Link a servo's arm to the horn of a drone's elevon.

- Servo arm: plastic, 1.6 mm thick, with a 2 mm hole. It swings 34° each way.
- Horn: its eye is 60.2 mm from the arm's hole at neutral, and its middle plane is 4.5 mm to the side of the arm's.
- At the horn sits a clevis, 20 mm from its pin to its end, with an M2 thread 13 mm deep and a 1.6 mm lock nut.
- The length must be adjustable for trim.
- Force: the servo stalls at 0.3 N m on a 14 mm arm, so 26 N at full swing, push or pull.
- It hangs in the airstream under the wing, in dust and wet grass.
- There is no room for a nut or clip at the arm.
- 6,000 a year, two in each aircraft.

With no room for a clip, the wire itself must hook into the arm, so it ends in a Z-bend. Hard stainless wire of 1.8 mm resists wet grass and takes a rolled M2 thread without a second part.

The bends have a 2.7 mm radius on the wire's centre line. Threaded through a 1.6 mm arm, such a bend needs a hole of 1.99 mm, so it just passes the 2 mm one. The two legs are 9 mm apart, which puts the arm midway and the long leg in the horn's plane. A 4 mm straight toe stops it from slipping out.

The 4.5 mm offset bends the long leg with 26 x 4.5 = 117 N mm, all the way to the clevis. That is 204 MPa in the plain wire and 347 MPa in the thread's 1.51 mm core, still little for spring wire. Over 60 mm it would buckle only above 250 N. The thread is 12 mm long: 7 mm in the clevis, 1.6 mm for the nut, and the rest for trim.

CAD program (CadQuery, mm):

```python
"""Pushrod. A Z-bend along x through the servo arm, and an M2 thread at the far end of y."""

import cadquery as cq

HORN_ARM = 23
SERVO_V = -60
SERVO_W = -4
SERVO_ARM = 14
ROD_D, ROD_BEND, ROD_CROSS, ROD_TOE, ROD_THREAD = 1.8, 2.7, 3.6, 4, 12
CLEVIS_L = 20
CLEVIS_GRIP = 7
ROD_WAY = cq.Vector(0, -SERVO_V, -HORN_ARM - SERVO_W + SERVO_ARM)  # from the servo arm's hole to the horn's
ROD_OFFSET = 2 * ROD_BEND + ROD_CROSS
ROD_L = ROD_WAY.Length - CLEVIS_L + CLEVIS_GRIP

path = (
    cq.Workplane("XY")
    .moveTo(-ROD_OFFSET, -ROD_BEND - ROD_TOE)
    .lineTo(-ROD_OFFSET, -ROD_BEND)
    .tangentArcPoint((ROD_BEND, ROD_BEND))
    .lineTo(-ROD_BEND, 0)
    .tangentArcPoint((ROD_BEND, ROD_BEND))
    .lineTo(0, ROD_L)
)
thread = cq.Workplane("XZ", origin=(0, ROD_L, 0)).circle(2 / 2).extrude(ROD_THREAD)
pushrod = (
    cq.Workplane("ZX", origin=(-ROD_OFFSET, -ROD_BEND - ROD_TOE, 0))
    .circle(ROD_D / 2)
    .sweep(path)
    .union(thread)
)

result = pushrod
```
